Design the bracket that holds a NEMA 17 stepper in line with a drive screw. The motor is 42.3 mm square, with a 22 mm pilot and M3 threads on a 31 mm square. Origin: motor axis on the motor's mounting face; z points forward to the screw, y up.

The bed's seat is at y -16.5 and 74 mm wide, with a locating shoulder at z 8, M4 threads at x ±30, z 4, and a gap 45 mm wide in the middle. Through that gap there's room down to y -21.5. M4 x 16 screws should enter the bed by 4.5 mm. A sheet panel stands at z 13, and the heads of the motor's M3 screws, 3 mm high, must stay clear of it. A flexible coupling joins the shafts, so there's no thrust: only 0.45 N m of torque and the motor's 0.35 kg. Make 100 a year.

The motor is taller than the height under its axis, so a plain angle on the bed won't do: the lower motor screws sit at y -15.5, almost on the seat. The plate therefore has ears that stand on the bed and a chin 37.6 mm wide that goes down through the gap to y -21.15, level with the motor's underside and 0.35 mm inside the limit.

Milled 6061 gives the outline and the motor pattern in one set-up: a 22.1 mm pilot hole and four 3.4 mm holes. The ears are then drilled in a jig.

It is 8 mm thick. The front face meets the bed's shoulder, the 4.5 mm ear holes keep 1.75 mm of metal on each side, and the motor screws' heads end at z 11, 2 mm before the panel. The ears are 11.5 mm high, which gives the M4 x 16 screws 4.5 mm in the bed.

CAD program (CadQuery, mm):

```python
"""Tray motor plate."""

import cadquery as cq

CLEAR = {2: 2.2, 3: 3.4, 4: 4.5, 5: 5.5}
MOTOR_SIDE = 42.3
MOTOR_SQUARE = 31
MOTOR_PILOT = 22
MOTOR_HOLES = [(a * MOTOR_SQUARE / 2, b * MOTOR_SQUARE / 2) for a in (-1, 1) for b in (-1, 1)]
LEAD_IN = 0.4
MILL_R = 3.2
SIDES = (-1, 1)
SHEET = 2
PAN_Z = 14
FLOOR = PAN_Z + SHEET
BED, SEAT = 6, 1
BED_TOP = FLOOR + BED
SEAT_Z = BED_TOP - SEAT
TONGUE_HALF = 37
SCREW_Z = 37.5
BLOCK_FOOT = 11.5
MOTOR_PLATE = 8
MOTOR_EAR_X = 30
MOTOR_PLATE_W = 44


def pedestal(base, tower, top, thickness, hole_x, chin):
    """A block on two feet, about the screw's axis; y is up and z = 0 its rear face."""
    seat = SEAT_Z - SCREW_Z
    chin_w, chin_h = chin
    right = [
        (tower / 2, top),
        (tower / 2, seat + BLOCK_FOOT),
        (base / 2, seat + BLOCK_FOOT),
        (base / 2, seat),
        (chin_w / 2, seat),
        (chin_w / 2, -chin_h / 2),
    ]
    left = [(-x, y) for x, y in reversed(right)]
    inner_corners = cq.selectors.BoxSelector(
        (1 - base / 2, seat - 1, 0), (base / 2 - 1, top - 1, thickness)
    )
    foot_holes = (
        cq.Workplane("XZ", origin=(0, seat + BLOCK_FOOT, thickness / 2))
        .pushPoints([(s * hole_x, 0) for s in SIDES])
        .circle(CLEAR[4] / 2)
        .extrude(BLOCK_FOOT)
    )
    return (
        cq.Workplane("XY")
        .polyline(right + left)
        .close()
        .extrude(thickness)
        .edges("|Z")
        .edges(inner_corners)
        .fillet(MILL_R)
        .cut(foot_holes)
    )


def motor_face(body):
    """The NEMA 17 pattern, with the motor on the face at z = 0."""
    return (
        body.copyWorkplane(cq.Workplane("XY"))
        .circle((MOTOR_PILOT + 0.1) / 2)
        .cutThruAll()
        .faces("<Z")
        .edges(cq.selectors.RadiusNthSelector(-1))
        .chamfer(LEAD_IN)
        .copyWorkplane(cq.Workplane("XY"))
        .pushPoints(MOTOR_HOLES)
        .circle(CLEAR[3] / 2)
        .cutThruAll()
    )


plate = pedestal(
    2 * TONGUE_HALF,
    MOTOR_PLATE_W,
    MOTOR_SIDE / 2,
    MOTOR_PLATE,
    MOTOR_EAR_X,
    (MOTOR_PLATE_W - 2 * MILL_R, MOTOR_SIDE),
)

result = motor_face(plate)
```
